- One of four pillars that hold a quadcopter's roof plate 28 mm above its arms.
- Below: the flat top of an arm with a 3.2 mm hole. An M3 screw comes up through it and stands 6 mm proud.
- Above: a 1.6 mm roof plate. An M3 screw reaches 6.4 mm down past its underside.
- Other uprights are nipped under the same roof plate with 0.08 mm of squeeze, so length matters.
- A circuit board's corner comes to 3.4 mm from the pillar's axis.
- Load: 50 N upward on the arm's tip in a hard landing bends the pillar by an estimated 2.5 N m just above its foot. It must not stay bent.
- Often put away damp.
- 8,000 a year.

Bending near the foot picks the alloy. The weakest section is at the end of the thread, 4.5 mm outside and 3 mm inside, with a modulus of 7.3 mm³. There 2,500 N mm gives about 340 MPa. 6061-T6 yields at about 240 MPa and would stay bent; 7075-T6 yields at about 455 MPa.

The post is turned from bar to 28 mm, tapped at both ends and anodised against damp. The ends are 5 mm in diameter, which leaves 0.9 mm to the board's corner. Threads 7.5 mm deep take either screw without bottoming.

Between the ends the post narrows to 4.4 mm, which saves a little mass. It costs strength, because the taper starts 2 mm before the thread ends: a straight 5 mm post would have a modulus of 10.7 mm³ there and see about 235 MPa, only just under the yield of 6061-T6. At 340 MPa the waisted post needs 7075-T6, which leaves it about a third in hand. Further in, where the tapping drill still runs, the waist has a modulus of 7.5 mm³, slightly above that at the thread's end.

The part in build123d (millimetres):

```python
"""Post."""

import math
from build123d import *

M3, M3_PITCH = 3, 0.5
POST_L = 28
POST_SIZES = (POST_L, 5, 5.5, 4.4)
WAIST_TAPER, END_CHAMFER = 2.5, 0.2
THREAD_DEPTH, CORE_DEPTH, MOUTH_D, DRILL_ANGLE = 7.5, 9.5, 3.2, 118


def drill_point(d):
    """The length of the cone at the end of a drilled hole."""
    return d / 2 / math.tan(math.radians(DRILL_ANGLE / 2))


def standoff(length, end_d, end_l, waist_d):
    """A waisted standoff along z from 0, tapped M3 at both ends."""
    core_r = (M3 - M3_PITCH) / 2
    point = CORE_DEPTH + drill_point(2 * core_r)
    end = [
        (0, point), (core_r, CORE_DEPTH), (core_r, THREAD_DEPTH), (M3 / 2, THREAD_DEPTH), (M3 / 2, (MOUTH_D - M3) / 2), (MOUTH_D / 2, 0),
        (end_d / 2 - END_CHAMFER, 0), (end_d / 2, END_CHAMFER), (end_d / 2, end_l), (waist_d / 2, end_l + WAIST_TAPER),
    ]
    with BuildPart() as part:
        with BuildSketch(Plane.XZ):
            Polygon(*end, *[(r, length - z) for r, z in reversed(end)], align=None)
        revolve(axis=Axis.Z)
    return part.part


result = standoff(*POST_SIZES)
```
